Three of these on each side of a chest join a front and a rear post and carry a drawer's runner. That makes 30,000 a year, and one piece should serve both sides.

Measure lengthways from the middle, upward from the underside. The posts' faces are at 115 mm each way; the posts are 18 mm wide, and the rail is flush with them. A runner 16 mm wide and 18 mm high lies along the inner face, level with the underside. In front of it, a front rail 18 mm high butts against the same face for the first 45 mm behind the front post.

The drawer passes 1.5 mm from the inner face, and the rail must guide it for at least 10 mm above the runner. A drawer that tips below pushes the runner up with 130 N, 39 mm in front of the middle. Diagonal braces press on the rail's top and underside.

Guiding the drawer sets the height. At 30 mm the rail stands 12 mm above the runner. The other sizes follow from the posts: 230 mm long and 18 mm wide.

I take planed pine strip, sawn to length and bored. The upward push gives 130 x 76 x 154 / 230 = 6,600 Nmm, or 2.5 MPa over 2,700 mm³.

The runner's load is off to one side and tries to roll the rail. Two 6 mm dowels at each end, at heights of 7 and 23 mm, resist that. Their holes are 21 mm deep.

On the inner face, an 8 mm hole 12 mm deep takes the front rail's dowel, 78 mm from the middle. A second one mirrors it, so the rail fits either side; the spare hole disappears behind the runner. Two 2 mm pilots, 45 mm each way, take the runner's screws. They are 14 mm deep and leave 4 mm of wood.

The model, in CadQuery:

```python
"""Side rail."""

import cadquery as cq

DEPTH = 280
POST_W = 18
POST_D = 25
RAIL_H, SIDE_RAIL_H, RAIL_R = 18, 30, 1  # the side rails stand above the runners and guide the drawers
RAIL_D = 16  # rear cross rails and runners come from one strip
FRONT_RAIL_D = 70  # front rails and kickers come from another
SPAN = DEPTH - 2 * POST_D
DOWEL_L, DOWEL_ROOM = 30, 2
CROSS_DOWEL, CROSS_SEAT = 8, 12  # diameter, and depth in the post or side rail
SIDE_DOWEL, SIDE_SEAT, SIDE_DOWELS = 6, 11, (7, 23)  # diameter, depth in the post, and heights in a side rail
SCREW_L = 30
PILOT = 2
RUNNER_SCREWS = (-45, 45)
SIDE_BORE = DOWEL_L - SIDE_SEAT + DOWEL_ROOM
RAIL_Y = DEPTH / 2 - FRONT_RAIL_D + RAIL_D / 2
ENDS = (-1, 1)  # -1 is the front end on the chest's right side, and the rear end on its left


def strip(length, width, height, radius=RAIL_R):
    """Planed stock along x with eased edges, centred on the origin."""
    return cq.Workplane("XY").box(length, width, height).edges("|X").fillet(radius)


height = SIDE_RAIL_H
dowels = SIDE_DOWELS
seats = (-RAIL_Y, RAIL_Y)
screws = RUNNER_SCREWS

piece = strip(SPAN, POST_W, height).translate((0, 0, height / 2))

for end in ENDS:
    bores = (
        cq.Workplane("YZ", origin=(end * SPAN / 2, 0, 0))
        .pushPoints([(0, z) for z in dowels])
        .circle(SIDE_DOWEL / 2)
        .extrude(-end * SIDE_BORE)
    )
    piece = piece.cut(bores)

for places, d, depth in ((seats, CROSS_DOWEL, CROSS_SEAT), (screws, PILOT, SCREW_L - RAIL_D)):
    holes = (
        cq.Workplane("XZ", origin=(0, POST_W / 2, RAIL_H / 2))
        .pushPoints([(x, 0) for x in places])
        .circle(d / 2)
        .extrude(depth)
    )
    piece = piece.cut(holes)

result = piece
```
